The wrist of a robot arm tilts by a worm drive. Design the worm. Sizes in mm along its axis, from the wheel's centre line, with + toward the motor.

- Wheel: bronze, module 1.25, 36 teeth, for a single-start right-hand worm of 15 pitch diameter. Centres 30 apart.
- Bearings: angular contact 8 × 19 × 6 from −21 to −15, and 10 × 19 × 5 from 39 to 44. The inner rings are 11.5 and 12.9 across outside.
- The worm goes in from the motor's end, through a 19 bore, with the wheel already in place.
- Motor: 2.5 N m at 120 rpm. Its shaft ends in a tang 3 thick and 7.2 wide, from 44.2 in to 38.2.
- Wrist torque: 24 N m, either way.
- Grease for life. 60 a year.

At 24 N m the wheel pushes the worm endways with 24 / 0.0225 = 1.07 kN while the thread slides on bronze. That calls for a hard, smooth thread on a tough core: 42CrMo4, turned and threaded, then hardened and polished on the thread.

The thread is 17.5 mm across, so it screws in through the 19 mm bore. In the wheel's mid-plane the tips reach it over 10.6 mm either side of centre, and I make it 11.

Beyond the thread the shaft is 11.4 mm. This is below the thread's root of 11.9, so the tool runs out freely. It also forms the shoulders that pass the thrust to the bearings, and touches only their inner rings. Seats of 7.98 and 9.98 mm follow.

A 3.1 mm slot across the motor end takes the tang. No coupling is needed, and the motor can be drawn off without the worm.

CAD program (build123d, mm):

```python
"""Wrist worm."""

import math
from functools import cache
from build123d import *

SEAT = 0.02
LEAD_IN = 0.4
SMALL_WORM = (1.25, 15, 11)
NOSE_REAR = -44


def outline(points, plane=Plane.XY):
    """A face through (x, y) or (x, y, corner radius)."""
    if sum(a[0] * b[1] - b[0] * a[1] for a, b in zip(points, [*points[1:], points[0]])) < 0:
        points = points[::-1]
    face = Face(Wire.make_polygon([p[:2] for p in points]))
    for p in points:
        if len(p) > 2:
            face = face.fillet_2d(p[2], [face.vertices().sort_by_distance(p[:2])[0]])
    return plane * face


def slab(points, z0, z1, mode=Mode.ADD, plane=Plane.XY):
    extrude(outline(points, plane.offset(z0)), z1 - z0, dir=plane.z_dir, mode=mode)


def block(x0, x1, y0, y1, z0, z1, radius=0, mode=Mode.ADD, plane=Plane.XY):
    slab([(x, y, radius) if radius else (x, y) for x, y in ((x0, y0), (x1, y0), (x1, y1), (x0, y1))], z0, z1, mode, plane)


def broken(profile, size=LEAD_IN):
    """A lathe profile of (diameter, z) with its square outside corners chamfered."""
    points, out = [Vector(d / 2, z) for d, z in profile], []
    sense = sum(a.cross(b).Z for a, b in zip(points, points[1:] + points[:1]))
    for before, p, after in zip(points[-1:] + points, points, points[1:] + points[:1]):
        u, v = p - before, after - p
        sharp = p.X > 0 and u.cross(v).Z * sense > 0 and abs(u.dot(v)) < 1e-6 and min(u.length, v.length) > 2.4 * size
        out += [p - u.normalized() * size, p + v.normalized() * size] if sharp else [p]
    return [(round(2 * p.X, 3), round(p.Y, 3)) for p in out]


def stepped(*steps, bore=0):
    """A lathe profile from steps of (diameter, z from, z to) with a plain bore."""
    return [(bore, steps[0][1]), *[(d, z) for d, z0, z1 in steps for z in (z0, z1)], (bore, steps[-1][2])]


def half_section(profile):
    return outline([(d / 2, z) for d, z in profile], Plane.XZ)


def worm_thread(worm):
    """Cuts a single right-hand groove, which crosses +x at z = 0."""
    module, d, half = worm
    lead, slope = math.pi * module, math.tan(math.radians(20))
    width = lambda r: lead / 4 + (r - d / 2) * slope
    low, high = d / 2 - 1.25 * module, d / 2 + 1.2 * module
    groove = outline([(low, -width(low)), (high, -width(high)), (high, width(high)), (low, width(low))], Plane.XZ)
    turn = Solid.sweep(groove, Wire([Edge.make_helix(lead, lead, d / 2)]), is_frenet=True)
    count = math.ceil(half / lead + 0.5)
    for k in range(-count, count):
        add(turn.moved(Pos(0, 0, k * lead)), mode=Mode.SUBTRACT)


WRIST_WORM = broken(stepped((8 - SEAT, -20.5, -15), (11.4, -15, -SMALL_WORM[2]), (SMALL_WORM[1] + 2 * SMALL_WORM[0], -SMALL_WORM[2], SMALL_WORM[2]), (11.4, SMALL_WORM[2], -NOSE_REAR - 5), (10 - SEAT, -NOSE_REAR - 5, -NOSE_REAR - 0.3)))


@cache
def make_wrist_worm():
    with BuildPart() as part:
        revolve(half_section(WRIST_WORM), Axis.Z)
        worm_thread(SMALL_WORM)
        block(-6, 6, -1.55, 1.55, -NOSE_REAR - 6, -NOSE_REAR, mode=Mode.SUBTRACT)  # takes the gearmotor's tang
    return part.part


result = make_wrist_worm()
```
